Inside the elbow of a monitor arm a small block carries the foot of the gas spring up and down an M8 adjusting bolt, and the elbow must keep it from turning. The guide is a slot 12.4 mm wide and 29.5 mm high; its rear wall is 6.5 mm behind the bolt's axis and its ceiling ends 7 mm ahead of it. The spring's eye is 13 mm across and 5 mm thick, on a 6 mm pin 14 mm ahead of the bolt. The pin must travel 19 mm, from 10.5 mm above the slot's floor to level with its ceiling, and the floor and ceiling act as stops. In front of the slot the lower link's pivot pin, 8 mm thick, crosses 19 mm ahead of the bolt, its axis 0.5 mm below the level of the floor. Thrust reaches 860 N; the place is dry and hidden. Make 60,000 a year.

Travel and slot leave 29.5 - 19 = 10.5 mm of height round the bolt, and the thread uses all of it, more than eight pitches. At the top the pin is level with the ceiling, so the cheeks that hold it must rise in front of that ceiling. They stand up from 8.5 mm ahead of the bolt, 1.5 mm clear of its edge. At the bottom they must pass over the link's pivot pin, whose top is 4 - 0.5 = 3.5 mm above the floor. So from 12 mm ahead of the bolt their underside is stepped up by 5 mm, which clears the pin by 1.5 mm.

The block is 12 mm wide, 0.2 mm free on each side, and so cannot turn. Its fork is 5.6 mm wide for the 5 mm eye and leaves cheeks of 3.2 mm. On the pin they carry 860 / (2 x 3.2 x 6) = 22 MPa.

One outline with steps at top and bottom suits pressing and sintering, which at this volume saves milling the fork. The thinnest wall, beside the thread, is 2 mm. Only the thread and the pin's hole are cut afterwards. The steel is blackened.

The model, in OpenSCAD:

```openscad
// Slider. On the bolt's axis, at the height of the spring's pin.

$fn = 96;

PLAY = 0.2;
BOLT_X = 14.5;
BOLT_D = 8;
SLOT_X = 8;
SLOT_Z = [23, 52.5];
SLIDER_W = 12;
SLIDER_PIN = 14;
SLIDER_DROP = 10.5;
SLIDER_CHEEK = 5.5;
SLIDER_TRAVEL = 19;
SPRING_PIN_D = 6;
ROD_EYE = [13, 5, 6.1];

SLIDER_BACK = SLOT_X + PLAY - BOLT_X;
SLIDER_TOP = SLOT_Z[1] - SLOT_Z[0] - SLIDER_DROP - SLIDER_TRAVEL;
SLIDER_STEPS = [SLIDER_PIN - SLIDER_CHEEK, SLIDER_PIN - 2];

front = SLIDER_PIN + SLIDER_CHEEK;
fork = ROD_EYE[1] / 2 + 0.3;
root = SLIDER_PIN - ROD_EYE[0] / 2 - 0.5;

height = SLIDER_DROP + SLIDER_CHEEK;
back_r = 1;
fork_r = 0.5;
eps = 0.01;

// Plan: a block with the fork's slot open to the front
module plan() {
    translate([0, 0, -SLIDER_DROP - eps])
        linear_extrude(height + 2 * eps)
            // Rounds the inner and the outer corners of the fork
            offset(r = fork_r) offset(r = -2 * fork_r) offset(delta = fork_r)
                difference() {
                    hull() {
                        for (y = [-1, 1])
                            translate([SLIDER_BACK + back_r, y * (SLIDER_W / 2 - back_r)])
                                circle(r = back_r);
                        translate([front - 1, -SLIDER_W / 2])
                            square([1, SLIDER_W]);
                    }
                    translate([root, -fork])
                        square([front - root + 1, 2 * fork]);
                }
}

// Side view: the two steps and the hole for the spring's pin
module side() {
    rotate([90, 0, 0])
        linear_extrude(2 * SLIDER_W, center = true)
            difference() {
                polygon([
                    [SLIDER_BACK - eps, -SLIDER_DROP],
                    [SLIDER_STEPS[1], -SLIDER_DROP],
                    [SLIDER_STEPS[1], -SLIDER_CHEEK],
                    [front + eps, -SLIDER_CHEEK],
                    [front + eps, SLIDER_CHEEK],
                    [SLIDER_STEPS[0], SLIDER_CHEEK],
                    [SLIDER_STEPS[0], SLIDER_TOP],
                    [SLIDER_BACK - eps, SLIDER_TOP],
                ]);
                translate([SLIDER_PIN, 0])
                    circle(d = SPRING_PIN_D);
            }
}

module bolt() {
    cylinder(d = BOLT_D, h = 40, center = true);
}

difference() {
    intersection() {
        plan();
        side();
    }
    bolt();
}
```
